Background: the right aileron's servo sits in a closed bay in the wing. This lid closes the bay flush with the lower skin and is removed for service. Positions are from the hinge line in the pushrod's plane, 3.75 mm outboard of the middle of the aileron's lever.

- Opening: from 66 mm inboard to 22 mm outboard, and from 66 to 10.5 mm ahead of the hinge line, with 4 mm corners. The skin curves with the wing section.
- The frame behind takes four 2.2 mm screws, 4.5 mm inside the opening's edges, and its face lies 1.29 mm below the outer surface.
- The servo's arm and pushrod come out through the lid. They occupy 5.5 mm inboard to 4.5 mm outboard, from 55 mm ahead back to the hinge line, and stay connected when the lid comes off.
- A separate fairing, 16.8 mm wide, covers them.
- The servo can draw 15 W when stalled; warm air must get out, and rain in flight should not blow in.
- 100 a year.

The lid has to match a curved skin and still be thin, so it is printed in tough resin, 1.2 mm thick, and painted. That sets it flush on the frame. It is 0.4 mm smaller than the opening all round, and its four screw holes are 2.5 mm.

The pushrod stays connected, so a closed hole won't do. The slot is 13 mm wide and runs out through the rear edge, and the lid lifts off over the linkage.

For the warm air I add a small hood, 34 mm inboard, clear of the fairing. It grows from a narrow front to 11 mm wide and 4 mm deep over 23 mm, with walls from 0.9 mm at the mouth to 1.5 mm at the front, and opens only to the rear. The passing air draws the bay's air out, and rain meets the closed front.

CAD program (build123d, mm):

```python
"""Aileron servo cover right. A small scoop, open to the rear, lets the air out of the servo's bay.

It is drawn in the wing's frame, with y aft, z up and the right wing toward -x: the brief's datum lies at x = -812, y = 137.1, z = 4.6.
"""

import functools
import math
from typing import NamedTuple
from build123d import *

FOIL_SKIN = 1.1
CROWN = (30, 150, 0.08)  # first and last y of the wing's crown, and the allowance there for the free side of the formed sheet
BOND, FOIL_BOND = 0.15, 0.19  # glue line under the fuselage's skin, and under those of wing and tail


class Foil(NamedTuple):
    """A lifting surface in its own frame: x along the span, y along the chord, z normal to it."""

    sweep: float  # of the leading edge, mm a mm
    chord: float  # at x = 0
    rake: float  # of the trailing edge, mm a mm
    thickness: float
    camber: float
    root: float
    knee: float  # where the skins end and the tip begins
    end: float
    curl: float  # how far the tip's leading edge turns aft
    flap: tuple  # the control surface's inner and outer end
    horn: float
    hinge_z: float
    hinges: tuple  # from the middle of the rear spar
    bay: tuple  # the servo's opening, from the horn and the hinge line: x0, x1, y0, y1
    spar: tuple  # y, z, diameter
    pin: tuple  # y, z, diameter
    plug: tuple  # y, z, width, height


WING = Foil(0.021, 238, -0.075, 0.13, 0.04, 92, 1120, 1200, 100, (615, 1159), 812, 4.6, (-225, -75, 75, 225), (-66, 22, -66, -10.5), (66, 6.5, 14), (165, 7.5, 8), (112, 8.5, 36, 13))
FLAP_CHORD = 40
SERVO_AHEAD = 47
SERVO_SCOOP = (-34, -52, -29, 5.5, 4)  # on the right aileron's cover: x, first and last y, half width, depth


def rod(start, way, d, length):
    return Solid.make_cylinder(d / 2, length, Plane(start, z_dir=way))


def block(x0, x1, y0, y1, z0, z1):
    return Solid.make_box(x1 - x0, y1 - y0, z1 - z0, Plane((x0, y0, z0)))


def spot(frame, *point):
    return (frame * Pos(*point)).position


def heading(frame, *way):
    return spot(frame, *way) - frame.position


def standing(point, way):
    return Plane(point, z_dir=way).location


def other_hand(part):
    with BuildPart() as twin:
        add(part.mirror(Plane.YZ))
    return twin.part


def curve(points):
    return Edge.make_spline([Vector(p) for p in points], parameters=list(range(len(points))))


def between(first, second):
    """The face between two curves that run the same way."""
    return Face(Wire([curve(first), Edge.make_line(first[-1], second[-1]), curve(second[::-1]), Edge.make_line(second[0], first[0])]))


def leading(foil, x):
    turn = max(x - foil.knee, 0) / (foil.end - foil.knee)
    return foil.sweep * x + foil.curl * (1 - math.sqrt(1 - turn**2))


def trailing(foil, x):
    return foil.chord + foil.rake * x


def ordinate(foil, x, share, side):
    """A NACA four-digit section with a blunt trailing edge; side is 1 above and -1 below."""
    chord = trailing(foil, x) - leading(foil, x)
    half = 5 * foil.thickness * (0.2969 * share**0.5 - 0.126 * share - 0.3516 * share**2 + 0.2843 * share**3 - 0.1036 * share**4)
    return Vector(x, leading(foil, x) + share * chord, 4 * foil.camber * share * (1 - share) * chord + side * (half * chord + (FOIL_SKIN + BOND) * share))


def depth_at(foil, x, y, side, inset):
    """How far an inner face lies under the surface."""
    y0, y1, allowance = CROWN
    y1 = min(y1, trailing(foil, x) - FLAP_CHORD)
    return inset + allowance * math.sin(math.pi * (y - y0) / (y1 - y0)) if foil is WING and side > 0 and inset and y0 < y < y1 else inset


def height(foil, x, y, side, inset=0.0):
    share = (y - leading(foil, x)) / (trailing(foil, x) - leading(foil, x))
    here, on = (ordinate(foil, x, share + step, side) for step in (0, 1e-4))
    return here.Z - side * depth_at(foil, x, y, side, inset) * math.hypot(1, (on.Z - here.Z) / (on.Y - here.Y))


WITHIN = FOIL_SKIN + FOIL_BOND


def core_face(foil, x, y0, y1, upper=(1, WITHIN), lower=(-1, WITHIN)):
    """The section between y0 and y1, bounded by two surfaces, each a side and a depth below it."""
    stations = [y0 + (y1 - y0) * (k / 14) ** 1.5 for k in range(15)]
    return between(*([Vector(x, y, height(foil, x, y, *bound)) for y in stations] for bound in (upper, lower)))


def core(foil, x0, x1, y0, y1, **bounds):
    return Solid.make_loft([core_face(foil, x, y0, y1, **bounds).outer_wire() for x in (x0, x1)], True)


def control(foil):
    """The frame of a control: on the hinge line at the horn, with x along the hinge."""
    return Location((foil.horn, trailing(foil, foil.horn) - FLAP_CHORD, foil.hinge_z), (0, 0, math.degrees(math.atan(foil.rake))))


def control_height(foil, x, y, side, inset=0.0):
    at = spot(control(foil), x, y, 0)
    return height(foil, at.X, min(at.Y, trailing(foil, at.X) - 0.1), side, inset) - foil.hinge_z


def opening(place, bounds, grow=0.0):
    """The outline of a covered opening, in the plane z = 0 of the surface."""
    x0, x1, y0, y1 = bounds
    with BuildSketch() as outline:
        RectangleRounded(x1 - x0 + 2 * grow, y1 - y0 + 2 * grow, 4 + grow)
    return outline.sketch.face().moved(Pos(0, 0, -place.position.Z) * place * Pos((x0 + x1) / 2, (y0 + y1) / 2))


def through(face):
    return Solid.extrude(face.moved(Pos(0, 0, -40)), (0, 0, 80))


def cover_screws(foil, place, bounds):
    """Where the heads of a cover's four screws bear, square to the skin."""
    places = []
    for y in (bounds[2] + 4.5, bounds[3] - 4.5):
        for x in (bounds[0] + 4.5, bounds[1] - 4.5):
            at = spot(place, x, y, 0)
            z, aft = (height(foil, at.X, at.Y + step, -1) for step in (0, 1))
            places.append(standing((at.X, at.Y, z - 0.02), (0, aft - z, -1)))
    return places


def screw_holes(places, d, deep=9):
    return [rod(spot(p, 0, 0, 2), heading(p, 0, 0, -1), d, deep) for p in places]


def cover(foil, place, bounds, cuts):
    box = opening(place, bounds, 2).bounding_box()
    with BuildPart() as lid:
        add(core(foil, box.min.X, box.max.X, box.min.Y, box.max.Y, upper=(-1, WITHIN - 0.08), lower=(-1, 0)))
        add(through(opening(place, bounds, -0.4)), mode=Mode.INTERSECT)
        add(screw_holes(cover_screws(foil, place, bounds), 2.5) + [solid.moved(place) for solid in cuts], mode=Mode.SUBTRACT)
    return lid.part


@functools.cache
def servo_cover(foil, vented=False):
    """Its slot is open to the rear, so that it lifts off over the pushrod."""
    vents = [block(-58, -42, y + 5 * k, y + 5 * k + 2.4, -30, 10) for y in (-57, -36) for k in range(4)]
    return cover(foil, control(foil), foil.bay, [block(-6.5, 6.5, -SERVO_AHEAD - 10, 0, -30, 10)] + vents * vented)


x, y0, y1, half, deep = SERVO_SCOOP

def horn(wall):
    rows = [(y0 + 6 * wall, 2, 1.5), (y1 + wall, half, deep + 0.6)]
    skin_z = lambda y: control_height(WING, x, y, -1)
    return Solid.make_loft([Wire.make_polygon([(x + way * (wide - wall), y, skin_z(y) + z) for way, z in ((-1, 0.6 + 2 * wall), (1, 0.6 + 2 * wall), (1, 0.6 + wall - high), (-1, 0.6 + wall - high))]) for y, wide, high in rows], True).moved(control(WING))

with BuildPart() as lid:
    add([servo_cover(WING), horn(0)])
    add(horn(0.8), mode=Mode.SUBTRACT)

result = other_hand(lid.part)
```
